- Carries a robot's tool hoses along the middle of its hollow forearm, and keeps them off the motor cable wound outside.
- Datum: the forearm's front face; distances run backward.
- The tube is held only at the front, by a steel ring 4 mm thick, let into the face and joined to the tube. The hole behind the ring is 55 mm.
- From 238 to 503 mm it turns inside a fixed steel liner with a 55 mm bore, and must not touch it.
- From 503 to 511 mm a greased rubber seal wipes its outside. Seal, ring and front edge bush are made to suit the tube.
- Hoses need 45 mm clear, and slide and twist inside.
- Motion: 200 degrees each way, at up to 360 degrees/s.
- Needed each year: 1,200.

The liner limits the outside and the hoses want the inside, so the wall has to be thin. A 54 x 50 mm tube leaves 0.5 mm all round in the liner. The 50 mm bore still gives more than 45 mm once the front edge has its bush.

Since it is held at one end only, I check the droop. The tube weighs 1.3 kg, and over 500 mm a steel one sags about 0.01 mm, far less than the gap. S235 also brazes well to the ring.

Bow and tilt count for more than droop. Drawn tube may be bowed by 1.5 mm a metre, 0.8 mm over this length, and a ring brazed on 0.1 degrees out of square moves the rear end by 0.9 mm. Either would make the tube touch the liner. So it is brazed in a jig and then straightened, until its outside runs true to the ring within 0.4 mm on the dial from 238 to 503 mm. That takes 0.2 mm of the 0.5 mm gap.

The length is 513 mm, so the rear end stands 2 mm beyond the seal. Drawn tube is close enough in size and smooth enough for a slow, greased seal, so it is only sawn off and straightened, not turned or ground. Both ends get 0.6 mm chamfers inside and out, because hoses and cables rub there. It is blackened after brazing and straightening.

CAD program (CadQuery, mm):

```python
"""Through tube, along z. The forearm's front face, the brief's datum, is at z = 598; distances backward from it run toward -z."""

import cadquery as cq

LEAD = 0.6  # lead-in chamfer

FORE_FRONT = 598
TUBE_D = 54
TOOL_BORE = 50
TUBE_REAR = 85

result = (
    cq.Workplane("XY", origin=(0, 0, TUBE_REAR))
    .circle(TUBE_D / 2)
    .circle(TOOL_BORE / 2)
    .extrude(FORE_FRONT - TUBE_REAR)
    .faces("|Z")
    .edges()
    .chamfer(LEAD)
)
```
